A bridge with sensors stands over the body of a driverless truck on two upright steel supports. This part ties the foot of each support to the steel bulkhead. There are two on each truck, 120 a year.

Measured forward from the bulkhead's front face and down from its top edge:
- The support's flat inner face has four M8 threads, 12.5 mm deep, at 20.3 / 24.1, 20.3 / 129.1, 126.3 / 24.1 and 126.3 / 84.1 mm. It runs at right angles to the bulkhead. The support's rear edge stands against the bulkhead, from 171 mm down to the top.
- A cable groove 16 mm wide runs up that face, centred 95.3 mm forward. It starts 79.1 mm down, and cables must get into it from inside the body.
- A cover lies on the bulkhead's top edge, so nothing may stand higher. Its front flange hangs 33 mm down, with its rear face 147 mm forward. The deck's frame begins 155 mm forward.
- Someone may push the bridge with 300 N in any level direction, 466 mm above the bulkhead's top.
- Indoors, dry.

A push at the top of the support arrives here as a moment, about 300 N x 0.56 m = 168 N m, and a sideways push twists the part. A flat S355 plate, laser-cut and welded to the bulkhead along one edge, takes this with no bends.

A square edge isn't enough: the support fills the corner outside the plate, and a 5 mm fillet weld there would hold it up to 5 mm off its seat. So the rear edge is ground to a 4 mm bevel at 45° on the support's side, and the weld in it is dressed flush. The inner face has the same bevel, so that one plate serves both sides of the truck; there the weld can stand proud. The 1.5 mm left between the bevels sets the plate against the bulkhead, and lies where a twist stresses it least.

At 9.53 mm thick and 189 mm tall at the weld, the twist gives 3 x 168,000 / (189 x 9.53²) = 29 MPa, even if one side takes it all. The lower edge slopes up toward the front, where less depth is needed.

Four 9 mm holes take M8 screws from inside. The two nearest the bulkhead stand 105 mm apart, and alone they would hold the moment at 1.6 kN each.

A notch 20 mm wide, open at the top, lies over the support's groove and runs 25 mm below its start, so cables bend into it without crossing an edge. The plate is the same for left and right.

The part in CadQuery (millimetres):

```python
"""Bridge gusset, seen from the side: x runs forward and y up, from the truck's origin. The bulkhead's front face is at x = 757.7, its top edge at y = 1189.1."""

import cadquery as cq

T2 = 1.9
T10 = 9.53
T13 = 12.7
CLEAR = {3: 3.4, 4: 4.5, 5: 5.5, 6: 6.6, 8: 9, 10: 11, 12: 13.5, 16: 17.5, 20: 22}  # ISO 273 medium
LID_TOP = 1191
SUPPORT_X = (802, 906)
SUPPORT_SCREWS = [(778, 1060), (778, 1165), (884, 1105), (884, 1165)]
GROOVE_X = 853
GROOVE_Z = (1110, 1560)
BULK_X = 745
BULK_FACE = BULK_X + T13
WALL_TOP = LID_TOP - T2

groove_bottom = GROOVE_Z[0] - 25
groove = (
    cq.Workplane("XY")
    .box(20, WALL_TOP + 20 - groove_bottom, T10, centered=(True, False, False))
    .edges("|Z")
    .fillet(8)
    .translate((GROOVE_X, groove_bottom, 0))
)

gusset = (
    cq.Workplane("XY")
    .polyline([(BULK_FACE, 1000), (SUPPORT_X[1] - 4, 1080), (SUPPORT_X[1] - 4, WALL_TOP), (BULK_FACE, WALL_TOP)])
    .close()
    .extrude(T10)
    .edges("|Z").edges(">X").edges("<Y").fillet(10)
    .edges("|Z").edges(">X").edges(">Y").fillet(5)
    .cut(groove)
    .pushPoints(SUPPORT_SCREWS)
    .circle(CLEAR[8] / 2)
    .cutBlind(T10)
    .edges("|Y").edges("<X").chamfer(4)  # weld bevels on both faces: the support's side is dressed flush, and that side changes from left to right
)

result = gusset
```
